This is the frame and fixed handle of a hand-squeezed nail tip cutter, 200,000 a year, used among acetone and disinfectant. Distances run back from its front face and up from its underside there. A stack of flat plates, 9.6 mm wide and 3.4 mm high, slides in from the front and reaches 26.5 mm back; its 17.8 mm wide heads butt on the front face. An M3 screw at 5 mm clamps the stack upward, passes through the floor and ends 1 mm below it. A 1.5 mm link works down onto the plates in the middle plane, from 9 mm back. The lever, 4.3 mm wide there, turns on a 2.96 mm pin at 27.5 mm, 19.5 mm up, and swings 44 degrees until the handles meet. A 1 mm cover lies on the body under the screw's head, slopes up at 62 degrees from 14.5 mm back, and traps the pin between its ears. A return spring pulls forward with 25 N from a point at 79 mm, 2.3 mm up. A jammed cut puts 900 N on the pivot and 800 N on the screw. The body may be 114 mm long.

One piece of sheet can be passage, pivot bracket and handle, so I fold the body from 1 mm 430 stainless, which needs no plating. At the front the walls fold into two lips that meet at a 0.2 mm seam. They leave a passage 12.4 × 3.5 mm, and the screw takes up the 0.1 mm of spare height. A keyhole in the lips passes screw and link, and a 3.2 mm floor hole supports the screw's end.

Behind the lips the walls run unbroken into cheeks that lean in by 14 degrees. Collars drawn inward from 1.3 mm pilot holes leave 4.5 mm for the lever, 0.1 mm a side, and lengthen the pin's bearing.

The rear is half round, up to 16 mm wide, for the palm. A tab lanced from a dimple in the floor holds the spring, so no extra piece is needed. The body is pressed and polished as an open channel, then closed on a mandrel.

The model, in CadQuery:

```python
"""Body. closed=False: as pressed, with lips and cheeks upright and no collars.
x runs back from a point 16 mm ahead of the front face, z up from the underside there."""

import cadquery as cq
from math import cos, pi, radians, sin, tan

SHEET = 1  # body and cover
HOLDER_T = 1.9
HOLDER_Z = SHEET + 0.1  # the plates slide in with this play; the screw then draws them up to the lips, so the passage's height sets no fit
SHEAR_Z = HOLDER_Z + HOLDER_T  # the blade runs on the holder
SPACER_T = 1.5
SLOT_W, SLOT_R = 2.6, 0.5  # room for the link in the lips
SCREW_X, SCREW_HOLE = 21, 3.2
FRONT, CHEEK_X, HALF, CORNER = 16, 31, 7.2, 2
LIP_END, SEAM = 27.5, 0.2  # under the cover
LIP_Z = SHEAR_Z + SPACER_T + SHEET
BODY_ROWS = [(CHEEK_X, HALF, 0, CORNER), (38, HALF, -0.6, 2.8), (46, HALF, -1.9, 4.5), (54, HALF, -2.9, 5.9), (63, 7.3, -3.3, 6.7), (72, 7.5, -3.4, 7.1),
             (82, 7.8, -3.3, 7.5), (92, 8, -2.5, 7.7), (102, 8, -0.5, 7.7), (112, 8, 2.1, 7.7), (122, 7.9, 4.4, 7.6), (131, 6.7, 6, 6.4)]
BODY_RIM = [(46, 24), (52.5, 17.8), (60, 12), (70, 7.2), (79, 5), (88, 4.3), (99, 5), (112, 7.7), (119, 8.9), (124, 8.6), (128, 7.5), (130.2, 5.5)]
FOLD_Z, FOLD_RISE, LEAN = 6, 0.19, 14  # the cheeks lean in from a line that rises toward the tail
COLLAR_D, COLLAR_PLAY = 4, 0.1  # drawn inward round the pivot holes, collars keep the lever in the middle
DOME, DOME_R = (92, -4.7), 3.5  # centre and radius of the dimple in the floor
TAB_X, TAB_L, TAB_W, TAB_R = 91.4, 6.8, 3, 1.4  # window of the spring's anchor, which is lanced from the dimple's crown
TAB_PATH = [(91.1, -0.9), (92.6, -0.8), (93.7, 3.3), (96.2, 3.3)]
COVER_Z = LIP_Z + SHEET
FOOT = (30.5, COVER_Z)
SLOPE = 62
CHEEK_GAP = 2  # from the cover's face to the cheeks' front edges
PIVOT = (43.5, 19.5)
NECK = 2.15
PIN_HOLE = 3


def turned(point, angle, origin):
    """Where a point of a piece lies in x and z, when the piece is turned by angle and set on origin."""
    c, s = cos(radians(angle)), sin(radians(angle))
    return origin[0] + c * point[0] - s * point[1], origin[1] + s * point[0] + c * point[1]


PILOT = 1.3  # pierced in the cheeks, and drawn out to the collars


def upright(point):
    """Where a point of a cheek lies before the cheek is folded in."""
    x, z = point
    return x, z + max(z - FOLD_Z - FOLD_RISE * (x - CHEEK_X), 0) * (1 / cos(radians(LEAN)) - 1)


def loft_sections(sections):
    """A smooth solid along x through U sections: x, one side as (y, z) from the floor up, corner radius."""
    wires = []
    for x, side, radius in sections:
        outline = side + [(-y, z) for y, z in reversed(side)]
        section = cq.Wire.makePolygon([cq.Vector(x, y, z) for y, z in outline], close=True)
        wires.append(section.fillet2D(radius, sorted(section.Vertices(), key=lambda v: v.Z)[:2]))
    return cq.Workplane(obj=cq.Solid.makeLoft(wires))


def trough(rows, inset=0, lean=0):
    """The solid inside a handle's outer face, or inset from it."""
    sections = []
    for x, half, floor, radius in rows:
        y, fold = half - inset, FOLD_Z + FOLD_RISE * (x - CHEEK_X)
        wall = [(y, fold), (y - 20 * tan(radians(lean)), fold + 20)] if lean else [(y, 30)]
        sections.append((x, [(y, floor + inset), *wall], radius - inset))
    return loft_sections(sections)


def channel(inset=0, lean=0):
    """The body's trough, with its dimple."""
    dimple = cq.Workplane("XZ", origin=(DOME[0], 0, DOME[1])).sphere(DOME_R + inset)
    return trough(BODY_ROWS, inset, lean).cut(dimple)


def tab():
    """The spring's anchor: it steps up from the floor and runs on toward the tail."""
    path = [cq.Vector(*point) for point in TAB_PATH]
    normals = [cq.Vector(a.y - b.y, b.x - a.x).normalized() for a, b in zip(path, path[1:])]
    mitres = [(m + n) * (SHEET / 2 / (1 + m.dot(n))) for m, n in zip(normals[:1] + normals, normals + normals[-1:])]
    upper = [(p.x + m.x, p.y + m.y) for p, m in zip(path, mitres)]
    lower = [(p.x - m.x, p.y - m.y) for p, m in zip(path, mitres)]
    hook = cq.Workplane("XZ", origin=(0, TAB_W / 2, 0)).polyline(upper + lower[::-1]).close().extrude(TAB_W)
    # inside and outside radii of the two bends
    for (x, z), radius in zip(upper[1:3] + lower[1:3], (SHEET, 2 * SHEET, 2 * SHEET, SHEET)):
        hook = hook.edges(cq.selectors.NearestToPointSelector((x, 0, z))).fillet(radius)
    plan = (
        cq.Workplane("XY")
        .box(10, TAB_W - 0.1, 10)
        .edges("|Z and >X")
        .fillet(TAB_R)
        .translate((TAB_PATH[-1][0] - 5, 0, 0))
    )
    return hook.intersect(plan)


def keyhole(end):
    """The screw's hole, and the slot for the link behind it."""
    length = end - SCREW_X
    return (
        cq.Sketch()
        .push([(length / 2, 0)])
        .rect(length, SLOT_W)
        .reset()
        .vertices()
        .fillet(SLOT_R)
        .reset()
        .circle(SCREW_HOLE / 2)
        .clean()
    )


def window():
    """The room that the tab is lanced from."""
    return (
        cq.Workplane("XY")
        .box(TAB_L, TAB_W, 10)
        .edges("|Z and >X")
        .fillet(TAB_R)
        .translate((TAB_X + TAB_L / 2, 0, 0))
    )


def cheek_outline(foot, apex, top, radius):
    """The cheeks' outline in side view, with both upper corners rounded."""
    rim = cq.Edge.makeSpline([cq.Vector(x, 0, z) for x, z in top])
    peak = cq.Vector(apex[0], 0, apex[1])
    brow = (rim.startPoint() - peak).normalized()
    up = cq.Vector(-brow.z, 0, brow.x)
    # the rear corner's arc touches the rim where its centre is also a radius below the brow
    low, high = 0, 0.1
    for _ in range(40):
        at = (low + high) / 2
        along = rim.tangentAt(at)
        out = cq.Vector(-along.z, 0, along.x)
        touch = rim.positionAt(at)
        centre = touch - out * radius
        if (peak - centre).dot(up) < radius:
            low = at
        else:
            high = at
    start = centre + up * radius
    arc = cq.Edge.makeThreePointArc(start, centre + (up + out).normalized() * radius, touch)
    corners = [(BODY_RIM[-1][0], -5), (CHEEK_X, -5), (CHEEK_X, FOLD_Z), foot]
    points = [rim.endPoint(), *[cq.Vector(x, 0, z) for x, z in corners], peak, start]
    lines = [cq.Edge.makeLine(a, b) for a, b in zip(points, points[1:])]
    outline = cq.Wire.assembleEdges([rim.trim(rim.paramAt(at), rim.paramAt(1)), *lines, arc])
    return outline.fillet2D(radius, [min(outline.Vertices(), key=lambda v: (v.Center() - peak).Length)])


closed = True

lean = LEAN if closed else 0
edge = [turned((s, -CHEEK_GAP), SLOPE, FOOT) for s in (1, 20.5)] + BODY_RIM
foot, apex, *top = edge if closed else map(upright, edge)
shoulder = LIP_Z - CORNER

room = channel(SHEET, lean)
if closed:
    for way in (1, -1):
        collar = (
            cq.Workplane("XZ", origin=(PIVOT[0], -way * (NECK + COLLAR_PLAY), PIVOT[1]))
            .circle(COLLAR_D / 2)
            .extrude(way * HALF)
        )
        room = room.cut(collar)

side = cq.Workplane("XZ").add(cheek_outline(foot, apex, top, 1.5)).toPending().extrude(2 * HALF, both=True)
body = channel(0, lean).cut(room).intersect(side)

# two lips close the head's passage; the screw passes through their notches, and its shank bears in the floor
middle = shoulder + pi / 2 * (CORNER - SHEET / 2) + HALF - CORNER  # where the seam's middle lies on an upright lip
high = LIP_Z if closed else middle - SEAM / 2 + CORNER
passage = (
    cq.Workplane("YZ", origin=(FRONT, 0, high / 2))
    .rect(2 * (HALF - SHEET), high - 2 * SHEET)
    .extrude(CHEEK_X - FRONT)
    .edges("|X")
    .fillet(CORNER - SHEET)
)
seam = (
    cq.Workplane("YZ", origin=(FRONT, 0, high))
    .rect(SEAM if closed else 3 * HALF, 2 * CORNER)
    .extrude(CHEEK_X - FRONT)
)
head = (
    cq.Workplane("YZ", origin=(FRONT, 0, high / 2))
    .rect(2 * HALF, high)
    .extrude(CHEEK_X - FRONT)
    .edges("|X")
    .fillet(CORNER)
    .cut(passage)
    .cut(seam)
)
body = body.union(head)
if closed:
    notch = cq.Workplane("XY", origin=(SCREW_X, 0, LIP_Z)).placeSketch(keyhole(CHEEK_X)).extrude(CORNER, both=True)
else:
    notch = cq.Workplane("XZ", origin=(SCREW_X, 0, middle)).placeSketch(keyhole(CHEEK_X)).extrude(2 * HALF, both=True)
body = body.cut(notch)

# behind the lips the walls unroll into the cheeks, with no notch, for they carry the blade's whole force
body = body.cut(
    cq.Workplane("XY", origin=(LIP_END, 0, shoulder))
    .box(CHEEK_X - LIP_END, 3 * HALF, high, centered=(False, True, False))
)
wall = [(HALF - SHEET, shoulder), (HALF - SHEET, FOLD_Z), (HALF, FOLD_Z), (HALF, shoulder)]
lip_end = cq.Workplane("YZ", origin=(LIP_END, 0, 0))
if closed:
    y, inner, outer = HALF - CORNER, CORNER - SHEET, CORNER
    c = cos(pi / 4)
    lip = (
        lip_end.moveTo(y + inner, shoulder)
        .threePointArc((y + c * inner, shoulder + c * inner), (y, shoulder + inner))
        .lineTo(y, shoulder + outer)
        .threePointArc((y + c * outer, shoulder + c * outer), (y + outer, shoulder))
        .close()
        .val()
    )
else:
    lip = lip_end.polyline(wall).close().val()
cheek = cq.Workplane("YZ", origin=(CHEEK_X, 0, 0)).polyline(wall).close().val()
body = body.union(cq.Workplane(obj=cq.Solid.makeLoft([lip, cheek])).mirror("XZ", union=True))

body = body.cut(cq.Workplane("XY", origin=(SCREW_X, 0, 0)).circle(SCREW_HOLE / 2).extrude(SHEET))
body = body.cut(
    cq.Workplane("XZ")
    .center(*(PIVOT if closed else upright(PIVOT)))
    .circle((PIN_HOLE if closed else PILOT) / 2)
    .extrude(2 * HALF, both=True)
)
body = body.cut(window()).union(tab())

result = body
```
